- Job: holds the two side frames of a tabletop folding machine parallel, inner faces 248 mm apart.
- Frames: mild steel, 4 mm thick, each with a 5.5 mm hole on the rod's axis. The machine's common frame screw is M5 x 12, put in from outside and tightened to 5 kN at most.
- In one of its two places, sheets of paper slide across the rod. Measured from its axis, the paper's line lies 5.5 mm above, the edge of the paper tray 6 mm to one side and a guide plate 7.5 mm to the other.
- Dry room with paper dust.
- 1,600 a year, two per machine.

The rod's length sets the frames' spacing, so it is turned: free-cutting steel 11SMnPb30 from 10 mm bright bar, faced at both ends to 248 mm, then zinc plated.

The diameter comes from two sides. At 10 mm the rod's top lies 0.5 mm under the paper's line, with 1 mm to the tray and 2.5 mm to the guide plate. It also gives the frame enough to bear on. Between the 5.5 mm hole and the 0.5 mm end chamfer there are 40 mm2, so 5 kN presses with 125 MPa. An 8 mm rod would leave 15 mm2 and 340 MPa, which is past the 235 MPa yield of a mild steel frame.

Each end is tapped M5 on the axis. The screw enters 8 mm; the thread is 11 mm deep in a 15 mm drilling, so the tap has room and the screw never bottoms.

The model, in CadQuery:

```python
"""Tie rod."""

import cadquery as cq

PITCH = {2: 0.4, 3: 0.5, 4: 0.7, 5: 0.8, 6: 1}  # metric coarse threads
INSIDE = 124
ROD_D = 10
END_THREAD, END_DRILL = 11, 15  # M5 holes in the ends of rods and bars


def end_holes(bar):
    """Drills and taps M5 into both ends of a bar that lies along z."""
    for end in (">Z", "<Z"):
        bar = bar.faces(end).workplane().cboreHole(5 - PITCH[5], 5, END_THREAD, END_DRILL)
    return bar


rod = (
    cq.Workplane("XY")
    .circle(ROD_D / 2)
    .extrude(INSIDE, both=True)
    .faces("<Z or >Z")
    .edges()
    .chamfer(0.5)
)
rod = end_holes(rod)

result = rod
```
